Hot slag bounces into the gap between the slag drawer and the back wall of a welding machine's bed. We need a piece that leads it into the drawer.

Measure x from the bed's left end, heights from the floor, and depth forward from the wall's inner face. The drawer spans x 383 to 733. Its rear wall is 2 mm thick, its outer face is 38 mm forward, and its rim is at 251 mm. Guide angles beside the drawer reach 255 mm and lap 21.5 mm over each of its sides, which leaves it open from x 404.5 to 711.5. It must slide freely.

The bay is closed by a rib face at x 765, and the rib is welded to the wall. M12 screw tips stand 0.5 mm out of the wall at x 455 and 611, at heights 250 and 340. The wall is 12 mm steel and can be tapped. 30 a year.

This is a 2 mm DC01 sheet, laser-cut and folded once, then powder coated. Slag that lands on it is small, so sheet is enough.

The flange lies on the wall between 300 and 319 mm, clear of both rows of screw tips, and has four 5.5 mm holes for M5 at 120 mm pitch. The slope drops 30 mm over 48 mm, about 32°. That is steeper than the 27° at which pieces with a friction of 0.5 would stick.

Its lower edge is 48 mm from the wall, so it overhangs the drawer's rear wall and drops the slag inside. At 268 mm high it clears the guide angles by 13 mm.

It runs from x 380 to 756, 9 mm short of the rib. The rib's weld needs that room: with legs of 5 mm it fills the corner from x 760 on, and the flange of a chute that ended 1 mm from the rib would ride on it. This one clears the weld by 4 mm. I ask the wall's designer to move its four tapped M5 holes 8 mm to the left, to x 388, 508, 628 and 748, at the same height of 311 mm.

The last 23 mm lie beyond the drawer, and what lands there falls beside it. I accept that in exchange for covering the wall almost up to the rib. The guide angles catch some slag too, so only 307 of the chute's 376 mm feed the drawer, and the angles need brushing off when it is emptied.

The model, in FreeCAD:

```python
"""Slag chute. x runs from the bed's left end and z up from the floor; y runs backward from the bed's middle, so the wall's inner face is at y 238."""

import FreeCAD as App
import Part
from FreeCAD import Vector

X, Y = Vector(1, 0, 0), Vector(0, 1, 0)


def row(pitch, count, middle=0):
    return [middle + pitch * (k - (count - 1) / 2) for k in range(count)]


CLEAR = {3: 3.4, 4: 4.5, 5: 5.5, 6: 6.6, 8: 9, 10: 11, 12: 13.5, 16: 17.5}
BED_HALF = 250
BED_T = 12
BED_IN = BED_HALF - BED_T
SHEET = 2
CHUTE, CHUTE_X = [(190, 268), (BED_IN, 298), (BED_IN, 319)], (380, 756)  # leads slag from the bed's back into the drawer, and ends clear of the rib's weld
CHUTE_SCREWS = (5, 12, [Vector(x, BED_IN - SHEET, 311) for x in row(120, 4, sum(CHUTE_X) / 2)], Y)


def beside(path, gap):
    """The path that runs a gap to the left of this one."""
    ways = [(b - a).normalize() for a, b in zip(path, path[1:])]
    lefts = [X.cross(w) for w in (ways[0], *ways, ways[-1])]
    return [p + (a + b) * (gap / (1 + a.dot(b))) for p, a, b in zip(path, lefts, lefts[1:])]


def folded(path, t, span):
    """Sheet that lies to the left of a path with one left bend, bent with an inside radius of one thickness."""
    near = [Vector(span[0], y, z) for y, z in path]
    far = beside(near, t)
    along = X * (span[1] - span[0])
    sheet = Part.Face(Part.makePolygon(near + far[::-1] + near[:1])).extrude(along)
    for corner, radius in ((near[1], 2 * t), (far[1], t)):
        middle = corner + along * 0.5
        sheet = sheet.makeFillet(radius, [e for e in sheet.Edges if (e.CenterOfMass - middle).Length < 0.001])
    return sheet


def clearance(d, length, spots, way):
    return [Part.makeCylinder(CLEAR[d] / 2, length, s, way) for s in spots]


piece = folded(CHUTE, SHEET, CHUTE_X)
for hole in clearance(*CHUTE_SCREWS):
    piece = piece.cut(hole)

result = piece
Part.show(result)
```
